Technicians must reach the valves under our motion platform without taking the deck off. The opening in the fixed lid is 321.2 mm across, centred on the origin. Two covers close it, meeting along y = 0; design the one for the +y side. We need 10 covers a year for both sides together.

It rests on three posts with M5 threads, flush with the lid's underside, at (96, 50), (10, 130) and (-117, 47). The posts on the other side are their mirror image in y = 0. Hoses rise all round the opening and stay connected. The only way out is level, along +x, through a gap about 180 mm wide centred on y = 0, after a small lift. The lid around it is 2.3 mm thick, and the top should be flush.

A full disc of 320 mm can't pass a 180 mm gap, but half a disc is 160 mm wide and can. It is lifted, shifted to the middle and drawn out along +x.

The half is flat 2.3 mm S235, laser cut, flush with the lid. It has no bend, flange or countersink, so the same piece turned over fits the mirrored posts on the other side: one drawing and one cut file for both.

The straight edge stops 0.3 mm short of the centre line, which leaves 0.6 mm between the halves, the same as round the rim. Its two sharp tips are rounded by 3 mm for the hands. A 25 mm hole at (0, 45) takes a finger for lifting. The three screw holes are 5.5 mm.

CAD program (CadQuery, mm):

```python
"""Base hatch. One half; the other is the same piece turned over. Each is lifted, shifted to the middle and drawn out between the hoses"""

import math

import cadquery as cq

clear = {3: 3.4, 4: 4.5, 5: 5.5, 6: 6.6, 8: 9.0, 12: 13.0}
lid_t = 2.28
hatch_d, hatch_gap, finger_at, finger_d = 320, 0.6, (0, 45), 25  # in two halves
hatch_holes = [(96, 50), (10, 130), (-117, 47)]

edge_y = hatch_gap / 2
edge_x = math.sqrt((hatch_d / 2) ** 2 - edge_y**2)

hatch = (
    cq.Workplane("XY")
    .moveTo(edge_x, edge_y)
    .threePointArc((0, hatch_d / 2), (-edge_x, edge_y))
    .close()
    .extrude(lid_t)
    .edges("|Z")
    .fillet(3)
    .faces(">Z")
    .workplane(origin=(0, 0, lid_t))
    .pushPoints(hatch_holes)
    .hole(clear[5])
    .pushPoints([finger_at])
    .hole(finger_d)
)

result = hatch
```
